Behind a helicopter's mast the two side shells of the body, 3 mm plastic, meet along the top with a gap, 2 mm at their inner faces and about 12 at their outer ones, and need something beneath that keeps them level. Each shell has one 6 mm hole there, 32 mm from the middle plane and 322 mm behind the mast; an M5 screw goes through it into a rubber nut, which needs a 9.6 mm hole and has a flange 14 mm wide and 1.5 thick. The shells' surface is supplied: here it rises forward by about 1 in 6 and falls by about 1 mm at 55 mm from the middle. The loads are the shells' edges and a rotor downwash of about 240 Pa, in rain and up to 45 °C. 20 a year.

The plate only has to bridge a seam, but it must follow a surface that curves both ways. For 20 a year, printing in PA12 gives that shape without a tool. PA12 is tough and stands rain and 45 °C.

Its upper face follows the shells' outer surface at a depth of 4.5 mm. That is 3 mm of shell and 1.5 mm for the rubber nuts' flanges, so both shells rest on the flanges at the same height.

It is 3 mm thick, as stiff as the edges that it joins need, and 110 mm across by 44 along the body. This leaves 23 mm from each nut to the side edge and 22 to the front and rear. The two 9.6 mm holes run square to the surface, so that the screws enter straight. The corners are rounded to 10 mm.

The part in build123d (millimetres):

```python
"""Spine plate. Joins the side shells behind the mast

Drawn in its place in the aircraft, about 1.1 m above the origin: x runs forward from the mast, y to the left from the middle plane, z up.
"""

import functools
import math
from bisect import bisect
from collections import namedtuple
from build123d import *

X, Y, Z = Vector(1, 0, 0), Vector(0, 1, 0), Vector(0, 0, 1)
SIDES = (-1, 1)  # right, left
SKID_Z = 10
SKID_T = 8
SKID_X = (-540, 645)
TIP_R = 68
AXLE_X = 187
AXLE_Z = 66
WHEEL_D = 220
HEEL = Vector(AXLE_X - SKID_X[0], SKID_Z + SKID_T / 2 + TIP_R - AXLE_Z)  # for the aircraft's stance on the ground, which doesn't shape this plate
NOSE_UP = math.degrees(math.atan2(HEEL.Y, HEEL.X) + math.asin((WHEEL_D / 2 - TIP_R - SKID_T / 2) / HEEL.length))
SWING = Rot(0, -NOSE_UP, 0)
STANCE = Pos(0, 0, WHEEL_D / 2 - (SWING * Pos(AXLE_X, 0, AXLE_Z)).position.Z) * SWING
Hole = namedtuple("Hole", "at along d depth kind", defaults=["drill"])  # kind: drill, ream, tap (blind) or tap through
THREAD_PITCH = {3: 0.5, 4: 0.7, 5: 0.8, 6: 1, 8: 1.25, 10: 1.5, 12: 1.75, 14: 2}


def sin(a):
    return math.sin(math.radians(a))


def cos(a):
    return math.cos(math.radians(a))


def spot(origin, axis=Z, across=None):
    """The place whose z runs along axis, and whose x points across."""
    axis = Vector(axis).normalized()
    across = Vector(across) if across is not None else X if abs(axis.X) < 0.9 else Y
    return Plane(Vector(origin), (across - axis * across.dot(axis)).normalized(), axis).location


def point(place, *p):
    return (place * Pos(*p)).position


def way(place, v=Z):
    return point(place, *v) - place.position


def block(x, y, z, r=0, about=Axis.Z, mode=Mode.ADD):
    """A block between two values on each axis; r rounds the edges along about, or all of them if that is None."""
    box = Solid.make_box(x[1] - x[0], y[1] - y[0], z[1] - z[0], Plane((x[0], y[0], z[0])))
    add(box.fillet(r, box.edges().filter_by(about) if about else box.edges()) if r else box, mode=mode)


def bore(holes):
    cutters = []
    for h in holes:
        plane = Plane(spot(Vector(h.at) - Vector(h.along).normalized(), h.along))
        cutter = Solid.make_cylinder(h.d / 2, h.depth + 1, plane)
        if h.kind == "tap":
            cutter += Solid.make_cylinder((h.d - THREAD_PITCH[h.d]) / 2, h.depth + 1 + 2 * THREAD_PITCH[h.d], plane)
        cutters.append(cutter)
    add(cutters, mode=Mode.SUBTRACT)


def curve(knots, values):
    """A natural cubic spline through rows of values."""
    h, count = [b - a for a, b in zip(knots, knots[1:])], len(knots)
    bends = []
    for v in zip(*values):
        c, d, m = [0.0] * count, [0.0] * count, [0.0] * count
        for i in range(1, count - 1):
            pivot = 2 * (h[i - 1] + h[i]) - h[i - 1] * c[i - 1]
            c[i], d[i] = h[i] / pivot, (6 * ((v[i + 1] - v[i]) / h[i] - (v[i] - v[i - 1]) / h[i - 1]) - h[i - 1] * d[i - 1]) / pivot
        for i in range(count - 2, 0, -1):
            m[i] = d[i] - c[i] * m[i + 1]
        bends.append(m)

    def at(s):
        i = min(max(bisect(knots, s) - 1, 0), count - 2)
        a, b = (knots[i + 1] - s) / h[i], (s - knots[i]) / h[i]
        return [a * p + b * q + ((a**3 - a) * m[i] + (b**3 - b) * m[i + 1]) * h[i] ** 2 / 6 for p, q, m in zip(values[i], values[i + 1], bends)]
    return at


BODY = [(-925, 128, 888, 626, 774, 2.6, 2.3, 0), (-915, 152, 905, 609, 774, 2.6, 2.3, 0), (-897, 168, 917, 598, 774, 2.6, 2.3, 0),
        (-850, 194, 941, 578, 773, 2.6, 2.4, 0), (-780, 228, 973, 550, 771, 2.6, 2.5, 0), (-550, 328, 1057, 486, 770, 2.5, 2.5, 0),
        (-250, 425, 1118, 445, 768, 2.5, 2.6, 0), (50, 470, 1132, 433, 766, 2.5, 2.7, 0), (350, 458, 1099, 456, 762, 2.5, 2.7, 0),
        (620, 396, 1019, 504, 758, 2.5, 2.6, 0.05), (800, 315, 935, 544, 754, 2.5, 2.5, 0.18), (880, 270, 890, 566, 750, 2.5, 2.5, 0.28),
        (920, 247, 868, 578, 749, 2.5, 2.5, 0.33), (947, 229, 849, 588, 749, 2.6, 2.5, 0.33), (966, 213, 828, 597, 748, 2.8, 2.5, 0.33),
        (977, 202, 812, 604, 746, 2.9, 2.5, 0.33), (990, 187, 792, 613, 744, 3, 2.5, 0.33)]
LEAN_Z = 750  # the sections of the nose lean about this height
WALL, LAP = 3, 4.5  # the thickness of shells and plate, and how deep the plate's upper face lies under the shells' outer surface
FAIRING = (-8, 290, 215, 95)
ON_BELLY, ON_NOSE, ON_TAIL, ON_COVER = [(-406, 611), (-6, 582), (374, 597), (723, 662)], [(811, 737), (855, 850)], [(-787, 694)], [(483, 1008), (156, 1073)]
SPINE_X = -322
SPINE_Y = 32
TAIL_TOP_X = -842
WELL_HOLE = 9.6
KNOTS = [sum(math.dist(a[:2], b[:2]) for a, b in zip(BODY, BODY[1:k + 1])) for k in range(len(BODY))]
body_row = curve(KNOTS, BODY)


def hull(s, turn):
    """The outer skin, s along the body and turn degrees round it from the left side over the top."""
    x, half, top, bottom, mid, above, below, lean = body_row(s)
    c, h = cos(turn), sin(turn)
    n = above if h > 0 else below
    r = (abs(c) ** n + abs(h) ** n) ** (-1 / n)
    y, z = half * r * c, mid + (top - mid if h > 0 else mid - bottom) * r * h
    x += lean * (z - LEAN_Z)
    out = math.hypot((x - FAIRING[0]) / FAIRING[1], y / FAIRING[2])
    return x, y, z + (FAIRING[3] * math.exp(-4.6 * out**5) if h > 0 else 0)


def skin(s, turn, depth=0.0):
    """The point that lies depth under the skin, and the outward normal there."""
    normal = (Vector(hull(s, turn + 0.1)) - Vector(hull(s, turn - 0.1))).cross(Vector(hull(s + 0.5, turn)) - Vector(hull(s - 0.5, turn))).normalized()
    return Vector(hull(s, turn)) - normal * depth, normal


def sought(miss, turns):
    """Where on the skin both values of miss vanish."""
    s, t = min(((s, t) for s in range(40, 2060, 100) for t in turns), key=lambda q: math.hypot(*miss(hull(*q))))
    for _ in range(25):
        (a, b), (c, d), (e, f) = miss(hull(s, t)), miss(hull(s + 0.1, t)), miss(hull(s, t + 0.01))
        det = (c - a) * (f - b) - (e - a) * (d - b)
        s, t = s - max(-40, min(40, 0.1 * (a * (f - b) - b * (e - a)) / det)), t - max(-6, min(6, 0.01 * (b * (c - a) - a * (d - b)) / det))
    return s, t


@functools.cache
def on_side(x, z):
    return sought(lambda p: (p[0] - x, p[2] - z), range(120, 250, 15))


@functools.cache
def on_plan(x, y, top=True):
    return sought(lambda p: (p[0] - x, p[1] - y), range(30, 160, 15) if top else range(210, 340, 15))


def mirrored(p):
    return Vector(p.X, -p.Y, p.Z)


def closed_spline(points, knots, part):
    """A smooth ring in two edges, which meet at its first point and at the one numbered part."""
    ring, points = Edge.make_spline(points, periodic=True, parameters=knots).geom_adaptor(), [*points, points[0]]
    return Wire([Edge.make_spline(points[a:b + 1], [Vector(ring.DN(knots[k], 1)) for k in (a, b)], parameters=knots[a:b + 1], scale=False) for a, b in ((0, part), (part, len(knots) - 1))])


@functools.cache
def body(depth, seam=0):
    """The body as one solid, depth under the skin; seam: where round it its two halves meet."""
    spots = [0, 13, 27, 48, 80, *range(125, 700, 60), *range(700, 1340, 32), *range(1360, 1900, 55), *(KNOTS[12] + d for d in (-36, -14, 6, 26, 46, 64, 82)), KNOTS[-1]]
    half = [*range(-90, 40, 10), *range(40, 90, 5)]
    turns = sorted((a - seam) % 360 + seam for a in half + [90] + [180 - a for a in half[1:]])
    rings = [[skin(s, a, depth)[0] for a in turns] for s in spots]
    for end, inward in ((0, 1), (-1, -1)):  # the ends are flat
        x, *_, lean = body_row(spots[end])
        rings[end] = [Vector(x + lean * (p.Z - LEAN_Z) + inward * depth * math.hypot(1, lean), p.Y, p.Z) for p in rings[end]]
    rings[1:1] = [[a + (b - a) * k / 400 for a, b in zip(*rings[:2])] for k in range(1, 7)]  # close rings hold the slope where the loft starts
    return Solid.make_loft([closed_spline(ring, [*turns, seam + 360], turns.index(seam + 180)) for ring in rings])


def seat(where, depth, side=-1):
    """The place on a shell's outer face, z outward; side 1 takes a place of the right side over to the left."""
    p, normal = skin(*where, depth)
    return spot(mirrored(p), mirrored(normal)) if side > 0 else spot(p, normal)


def hole_at(place, d, under=0.0):
    return Hole(point(place, 0, 0, 1 - under), -way(place), d, WALL + 3)


def side_seats(side):
    """A side shell's fasteners, by the part that lies under them; the spine is this plate."""
    found = {name: [on_side(*p) for p in points] for name, points in (("belly", ON_BELLY), ("nose", ON_NOSE), ("tail", ON_TAIL), ("cover", ON_COVER))}
    found["spine"] = [on_plan(SPINE_X, -SPINE_Y)]
    found["tail"].append(on_plan(TAIL_TOP_X, -SPINE_Y))
    return {name: [seat(w, 0, side) for w in wheres] for name, wheres in found.items()}


SEATS = {side: side_seats(side) for side in SIDES}


def under_sides(name, depth):
    return [hole_at(p, WELL_HOLE, depth) for side in SIDES for p in SEATS[side][name]]


def at(p):
    return list(point(STANCE, *p))


with BuildPart() as plate:
    add(body(LAP))
    block((SPINE_X - 22, SPINE_X + 22), (-55, 55), (1000, 1200), 10, mode=Mode.INTERSECT)
    add(body(LAP + WALL), mode=Mode.SUBTRACT)
    bore([h._replace(depth=7) for h in under_sides("spine", LAP)])

result = plate.part
```
